A pool robot's suction is set by hand, with wet fingers. Heights count from the floor of the round well in which this knob sits.

The well is 41 mm across. In its middle a collar, 11.5 outside and 7 high, has a bore of 7.8 to 8 that runs down through the floor to -3. A spring stands round the collar, 15 outside, 18 long when fitted, and pushes the knob up. The knob must be able to go down 2 and no further. Two stops, 7 high, between radius 11.5 and 16.2, limit the turn to 90°; they leave room for a lug 4 wide.

Below the floor a rotor hangs on the knob. It has a socket 5.7 across two flats and 3 deep, from -3 to -6, and a 2.9 x 9.5 screw from below with its head at -9. The flats run parallel to the radius through the lug's middle. The top should be at 21. Allow for 1 N m from a strong hand. Sun, chlorine, 30,000 a year.

Wet fingers need something to hold, so the rim has 48 fine ribs on a 39 mm diameter, which leaves 0.9 to the well's wall. The material is ASA, for the sun.

The knob is a cap with a 3 mm top, so the spring bears at height 18. The skirt's lower rim stops at 2, and pressed down it meets the well's floor, which gives the 2 of travel.

A lug inside the skirt, 4 wide, runs into the stops. At 1 N m and a radius of 14.4 it takes 70 N on about 18 mm², or 4 MPa.

The stem tapers from 7.6 to 7.1 and ends in two flats, 5.6 across and 3 long, for the rotor. The screw's hole runs up to 5 below the top, far deeper than the thread, because a solid stem would sink and leave a mark on the face. The mould parts at the lower rim.

CAD program (CadQuery, mm):

```python
"""Knob. The well's floor, from which the brief counts heights, lies at z = 217."""

import cadquery as cq

WALL = 3
DRAFT = 0.7
LEAST_DRAFT = 0.55
SMALL = 2.9  # thread-forming screws
PILOT = {SMALL: 2.3}
KNOB_D, KNOB_TOP, KNOB_RIBS, KNOB_STEM, KNOB_BUTTON = 39, 238, 48, 7.5, 27
KNOB_FLOOR = 217
KNOB_PUSH = 2
KNOB_LUG = 4
LUG_R = 12.5

ROTOR_TOP, KNOB_UNDER = KNOB_FLOOR - WALL, KNOB_TOP - WALL
KNOB_KEY, KEY_DEEP = 5.6, 3

foot, under, radius = KNOB_FLOOR + KNOB_PUSH, KNOB_UNDER, KNOB_D / 2
button = KNOB_BUTTON / 2

knob = (
    cq.Workplane("XZ")
    .polyline([
        (0, KNOB_TOP), (button - 0.4, KNOB_TOP), (button, KNOB_TOP - 0.8), (button + 0.7, KNOB_TOP - 0.8), (button + 1.1, KNOB_TOP),
        (radius - 1.8, KNOB_TOP), (radius - 0.85, KNOB_TOP - 1),
        (radius - 0.6, foot), (radius - 2.8, foot), (radius - 3.05, under), (KNOB_STEM / 2 + 0.05, under), (KNOB_STEM / 2 - 0.2, ROTOR_TOP),
        (0, ROTOR_TOP),
    ])
    .close()
    .revolve(360, (0, 0, 0), (0, 1, 0))
)

ribs = (
    cq.Workplane("XY", origin=(0, 0, foot))
    .polarArray(radius - 0.7, 0, 360, KNOB_RIBS)
    .rect(1.6, 1.5)
    .extrude(KNOB_TOP - 1.4 - foot, taper=LEAST_DRAFT)
)

# The two flats at the stem's end.
stem_end = cq.Workplane("XY", origin=(0, 0, ROTOR_TOP - KEY_DEEP))
key = (
    stem_end.circle((KNOB_STEM - 0.5) / 2)
    .extrude(KEY_DEEP)
    .intersect(stem_end.box(10, KNOB_KEY, KEY_DEEP, centered=(True, True, False), combine=False))
)

# lug for the stops, narrower toward the foot
lug = (
    cq.Workplane("YX", origin=((LUG_R + radius - 2) / 2, 0, under))
    .rect(KNOB_LUG, radius - 2 - LUG_R)
    .extrude(under - foot, taper=DRAFT)
)

# A deep cored hole for a thread-forming screw, open at the stem's end.
pilot = (
    cq.Workplane("XY", origin=(0, 0, ROTOR_TOP - KEY_DEEP))
    .circle((PILOT[SMALL] + 0.1) / 2)
    .extrude(under - 2 - (ROTOR_TOP - KEY_DEEP), taper=LEAST_DRAFT)
)

result = knob.union(ribs).union(key).union(lug).cut(pilot)
```
